The battery bay's 2.3 mm steel wall needs an upright inside it, beside a jacking point, that also carries the bay door. Eighty a year.

Datum: the bay's floor and the wall's inner face; the bend between them has a 3 mm inside radius. On one vertical line are the door's pivot, an M6 shoulder screw from outside, 14 mm up, and a 6 mm pin for the door's stay, 268 mm up. The stay is a strip 4.76 x 18 mm that slides along the wall's inner face, past the pin, and swings from 7° to 54° above level.

A person's 500 N on the open door's edge pulls the stay with 820 N and loads the pivot with 630 N.

Room: the wall is 386 mm high. A battery guide stands 16 mm from the wall up to 19 mm high; above that 45 mm is free. A stop block begins 10 mm outboard of the line. The place sees spray.

I put the plate on edge to the wall, where it stiffens most. It is 12.7 mm S235, laser-cut, welded in and coated with the bay. That thickness leaves 3.3 mm beside the M6 thread.

The post is 380 mm high and 14 mm deep, which clears the battery guide by 2 mm and gives the pivot screw a full thread. Its lower corner is cut off by 4 mm to clear the wall's bend.

The stay needs its own way, so a slot 5.8 mm deep and 72 mm high is cut into the wall side. At 54° the strip takes 48 mm of that height. Around the slot the post swells to 20 mm, so that 14.2 mm remain to grip the pin. The stay pulls only 2.9 mm from that grip: 820 x 2.9 = 2.4 N m on the pin.

The profile and slot come from one cut; the two holes are then drilled on edge, and the lower one is tapped.

The model, in build123d:

```python
"""Bay post. y is the height above the ground; the bay's floor, the brief's datum, lies at y = 212."""

from build123d import *

P5 = 4.76
P13 = 12.7
FLOOR_Z = 600
BAY_Z = 212
DOOR_PIVOT = (380, 226)
STAY_PIN = (DOOR_PIVOT[0], 480)
STAY_PIN_D = 6
STAY_PLAY = 0.5


def outline(points, radius=0):
    """A polygon with rounded corners."""
    area = sum(a[0] * b[1] - a[1] * b[0] for a, b in zip(points, points[1:] + points[:1]))
    with BuildSketch() as sketch:
        Polygon(*(points if area > 0 else points[::-1]), align=None)
        if radius:
            fillet(sketch.vertices(), radius)
    return sketch.sketch


def rectangle(x0, y0, x1, y1, radius=0):
    return outline([(x0, y0), (x1, y0), (x1, y1), (x0, y1)], radius)


def discs(diameter, places=((0, 0),)):
    with BuildSketch() as sketch:
        with Locations(*places):
            Circle(diameter / 2)
    return sketch.sketch


def pad(sketch, start, end, plane=Plane.XY, mode=Mode.ADD):
    """Extrudes a sketch between two heights over a plane."""
    extrude(plane.offset(start) * sketch, amount=end - start, dir=plane.z_dir, mode=mode)


def pocket(sketch, start, end, plane=Plane.XY):
    pad(sketch, start, end, plane, Mode.SUBTRACT)


top, z, way = FLOOR_Z - 8, STAY_PIN[1], P5 + 2 * STAY_PLAY
with BuildPart() as post:  # stiffens the wall just outboard of a jack pad, and carries the door's pivot and its stay; x runs inward from the wall
    pad(outline([(4, BAY_Z), (14, BAY_Z), (14, z - 70), (20, z - 50), (20, z + 50), (14, z + 70), (14, top), (0, top), (0, BAY_Z + 4)]), -P13 / 2, P13 / 2)
    pocket(rectangle(-way, z - 36, way, z + 36, 3), -P13, P13)
    pocket(discs(6, [(DOOR_PIVOT[1], 0)]), 0, 20, Plane.YZ)
    pocket(discs(STAY_PIN_D, [(z, 0)]), 0, 20, Plane.YZ)

result = post.part
```
